A quadcopter's electronics need a cover against sun and showers that lets radio through; 500 a year. From a point on the centre line of the belly's rim (82 x 218 mm, corners 14 mm, wall 1.6 mm; y from -113 at the nose to 105 at the tail, z up), a 1.5 mm deck lies on the rim plane with M3 screws coming up at (±33.5, -90) and (±33.5, 86); inside stand a 60 x 54 mm board, centred, at z = 14 with a USB-C socket facing left (+x) at y = 0, z = 17, a 28 mm square receiver at y = -55 up to z = 42 on a 48 mm wide shelf, and antennas at (±21.5, 81) up to z = 36. A 10 mm panel switch goes in the tail, plug grips measure 12.35 x 6.5 mm, and propellers of 89 mm radius turn about (±144, ±92), with their tips at z = 23.

ASA passes radio waves and stands sunlight, and at 500 a year a mould gives a clean outer skin with bosses included. Walls are 1.6 mm, with 1.5 degrees of draft.

A crown 61 mm wide runs from nose to tail and covers receiver and antennas. Inside it is only 57 mm wide at the board's height, too narrow for 60 mm. So the canopy widens to the full 82 mm between y = -30 and 33. There it stays about 30 mm from the propellers. The nearest places are beside the rotors, at y = ±92: the crown comes to 25 mm from the blade tips, and the 8.5 mm high shoulder at its foot, which lies below them, to 22 mm.

The roof has no vents, so rain runs off. The USB opening is 13.5 x 7.5 mm, with a 2.6 mm hole beside it for a cap's tether. The switch gets a 10.2 mm hole in the tail, 55 mm from the rear propellers.

Four bosses stand on the deck and take M3 inserts, so no screw shows on top. Four ribs reach 2.5 mm into the belly's rim with 0.25 mm of play and keep the two edges in line.

CAD program (FreeCAD, mm):

```python
"""Canopy. The belly's rim, from which the brief measures z, lies at z = SEAM (118) here."""

import math
import FreeCAD as App
import Part
from FreeCAD import Vector

SEAM = 118
SPACER_H = 3
INSERT_HOLE = 4
HALF_W, NOSE_Y, TAIL_Y, PLAN_R, WALL, DRAFT = 41, -113, 105, 14, 1.6, 1.5
SHOULDER, SHOULDER_R, SHOULDER_BLEND, DOME_HALF, DOME_R = 126.5, 4, 4, 30.5, 10
DOME_LINE = [(-112, 94, 0), (-110.5, 148.5, 36), (-59, 166.5, 150), (30, 166.5, 200), (102, 156, 18), (103.5, 94, 0)]  # y, z, corner radius
WAIST_FROM, WAIST_TO, WAIST_R, WAIST_EDGE, WAIST_DROP, WAIST_BLEND = -30, 33, 16, 3, 0.6, 5
FIT = 0.25
CANOPY_SCREWS, BOSS_D = [(s * 33.5, y) for y in (-90, 86) for s in (-1, 1)], 7
FINGERS, FINGER_DROP = [(s, y) for s in (-1, 1) for y in (-40, 42)], 2.5
SWITCH_Z = 134.7
SWITCH_D = 10
SWITCH_PLAY = 0.2
PLATE_T = 1.52
BOARD_T = 1.6
DECK = SEAM + PLATE_T
ESC_Z = DECK + SPACER_H
STACK_GAP = 6
GROMMET_LIP = 1.2
WASHER_T = 0.5
AUTOPILOT_Z = ESC_Z + BOARD_T + STACK_GAP + WASHER_T + GROMMET_LIP
USB_PORT, USB_Z = (13.5, 7.5), AUTOPILOT_Z + BOARD_T + 1.6  # passes a USB-C plug's grip, 12.35 x 6.5, to the autopilot's left edge
TETHER_Y = 15
TETHER_D = 2.6
SLOPE = math.tan(math.radians(DRAFT))


def rounded(corners):
    """A closed outline through (point, corner radius)."""
    bends = []
    for i, (point, radius) in enumerate(corners):
        before = (corners[i - 1][0] - point).normalize()
        after = (corners[(i + 1) % len(corners)][0] - point).normalize()
        half = before.getAngle(after) / 2
        reach = radius / math.tan(half)
        middle = point + (before + after).normalize() * (radius / math.sin(half) - radius)
        bends.append((point + before * reach, middle, point + after * reach, radius))
    edges = []
    for i, (start, middle, end, radius) in enumerate(bends):
        if radius:
            edges.append(Part.Arc(start, middle, end).toShape())
        edges.append(Part.LineSegment(end, bends[(i + 1) % len(bends)][0]).toShape())
    return Part.Wire(edges)


def posts(places, diameter, start, end, taper=0):
    """Round posts along z, of that diameter at start; a taper narrows them toward end."""
    length, direction = abs(end - start), Vector(0, 0, end - start)
    radius = diameter / 2
    if not taper:
        return [Part.makeCylinder(radius, length, Vector(x, y, start), direction) for x, y in places]
    tip = radius - length * math.tan(math.radians(taper))
    return [Part.makeCone(radius, tip, length, Vector(x, y, start), direction) for x, y in places]


def both_ways(face, half):
    """A face, drawn out by that vector to both sides."""
    return face.translated(half * -1).extrude(half * 2)


def prism(corners, half):
    """A polygon, drawn out to both sides."""
    return both_ways(Part.Face(Part.makePolygon(corners + corners[:1])), half)


def slab(half, lean):
    """The room between two side walls that lean in from the seam, upward (1) or downward (-1)."""
    return prism([Vector(s * (half - lean * SLOPE * h), 0, SEAM + h) for s, h in ((1, -80), (1, 80), (-1, 80), (-1, -80))], Vector(0, 150, 0))


def dome_profile(inset):
    profile = Part.Face(rounded([(Vector(0, y, z), radius) for y, z, radius in DOME_LINE]))
    if inset:
        profile = profile.makeOffset2D(-inset, 2)
    return profile


def dome(inset):
    """The narrow crown that runs from nose to tail; its sides lean in by the draft."""
    half = DOME_HALF - inset
    upright = both_ways(dome_profile(inset), Vector(half, 0, 0))
    rim = [e for e in upright.Edges if e.CenterOfMass.x > half - 0.01 and e.CenterOfMass.z > SEAM - 15]
    upright = upright.makeFillet(DOME_R - inset, rim)
    leaning = upright.transformGeometry(App.Matrix(1, 0, -SLOPE, SLOPE * SEAM, 0, 1, 0, 0, 0, 0, 1, 0, 0, 0, 0, 1))
    side = leaning.common(Part.makeBox(100, 300, 200, Vector(0, -150, 50)))
    return side.fuse(side.mirror(Vector(0, 0, 0), Vector(1, 0, 0)))


def waist(inset):
    """The full-width middle of the canopy, between the front and the rear scoops."""
    ends = [Vector(0, y + s * (inset + SLOPE * h), SEAM + h) for y, s, h in ((WAIST_FROM, 1, -10), (WAIST_TO, -1, -10), (WAIST_TO, -1, 60), (WAIST_FROM, 1, 60))]
    part = both_ways(dome_profile(inset + WAIST_DROP), Vector(50, 0, 0))
    part = part.common(slab(HALF_W - inset, 1))
    part = part.common(prism(ends, Vector(50, 0, 0)))
    sides = [f for f in part.Faces if isinstance(f.Surface, Part.Plane) and abs(f.normalAt(0, 0).x) > 0.99]
    part = part.makeFillet(WAIST_R - inset, [e for f in sides for e in f.Edges if e.CenterOfMass.z > SEAM + 40])
    faces = [f for f in part.Faces if isinstance(f.Surface, Part.Plane) and abs(f.normalAt(0, 0).y) > 0.99]
    return part.makeFillet(WAIST_EDGE, [e for f in faces for e in f.Edges if e.CenterOfMass.z > SEAM - 9])


def rim_band(inset):
    top = SHOULDER - inset
    outlines = []
    for z in (SEAM, top):
        gap = inset + SLOPE * (z - SEAM)
        x, front, back, radius = HALF_W - gap, NOSE_Y + gap, TAIL_Y - gap, PLAN_R - gap
        outlines.append(rounded([(Vector(u, v, z), radius) for u, v in ((-x, front), (x, front), (x, back), (-x, back))]))
    band = Part.makeLoft(outlines, True, True)
    return band.makeFillet(SHOULDER_R - inset, [e for e in band.Edges if e.CenterOfMass.z > top - 0.01])


def blended(crown, other, radius):
    """The crown and a body that it runs through, with the hollow corner between them rounded."""
    part = crown.fuse(other).common(Part.makeBox(200, 300, 100, Vector(-100, -150, SEAM)))
    corner = []
    for e in part.Edges:
        middle = e.valueAt((e.FirstParameter + e.LastParameter) / 2)
        if middle.z > SEAM + 0.3 and all(Part.Vertex(middle).distToShape(body.Shells[0])[0] < 0.001 for body in (crown, other)):
            corner.append(e)
    return part.makeFillet(radius, corner)


def canopy_skin(inset=0.0):
    skin = blended(dome(inset), rim_band(inset), SHOULDER_BLEND + inset)
    return skin.fuse(blended(dome(inset + 0.1), waist(inset), WAIST_BLEND + inset)).removeSplitter()


def canopy_finger(side, y):
    """A rib under the shoulder whose tip locates inside the belly's rim."""
    wall, roof, tip = HALF_W - WALL, SHOULDER - 1, SEAM - FINGER_DROP
    corners = [(wall - 3, roof), (wall - 2.7, tip), (wall - FIT - 0.6, tip), (wall - FIT, SEAM), (wall + 0.8, SEAM), (wall + 0.6, roof - 2), (wall - 1.5, roof)]
    rib = prism([Vector(side * x, y, z) for x, z in corners], Vector(0, 1, 0))
    taper = [(y - 0.5, tip), (y + 0.5, tip), (y + 0.65, roof), (y - 0.65, roof)]
    return rib.common(prism([Vector(0, v, z) for v, z in taper], Vector(50, 0, 0)))


def usb_port():
    x, z, r = HALF_W, USB_Z, USB_PORT[1] / 2
    h = USB_PORT[0] / 2 - r
    slot = Part.Wire([
        Part.Arc(Vector(x, h, z + r), Vector(x, h + r, z), Vector(x, h, z - r)).toShape(),
        Part.LineSegment(Vector(x, h, z - r), Vector(x, -h, z - r)).toShape(),
        Part.Arc(Vector(x, -h, z - r), Vector(x, -h - r, z), Vector(x, -h, z + r)).toShape(),
        Part.LineSegment(Vector(x, -h, z + r), Vector(x, h, z + r)).toShape(),
    ])
    tether = Part.makeCylinder(TETHER_D / 2, 8, Vector(x - 4, TETHER_Y, z), Vector(1, 0, 0))
    return [both_ways(Part.Face(slot), Vector(4, 0, 0)), tether]


def switch_hole():
    return along_y(SWITCH_D + SWITCH_PLAY, TAIL_Y - 8, TAIL_Y, z=SWITCH_Z)


def make_canopy():
    room = canopy_skin(WALL).cut(posts(CANOPY_SCREWS, BOSS_D + 0.2, SHOULDER + 5, DECK, 1))
    part = canopy_skin().cut(room)
    part = part.cut(posts(CANOPY_SCREWS, INSERT_HOLE, DECK, SHOULDER - WALL))
    part = part.fuse([canopy_finger(side, y) for side, y in FINGERS]).removeSplitter()
    return part.cut([switch_hole()] + usb_port())


def along_y(diameter, start, end, x=0, z=0):
    return Part.makeCylinder(diameter / 2, end - start, Vector(x, start, z), Vector(0, 1, 0))


result = make_canopy()
Part.show(result)
```
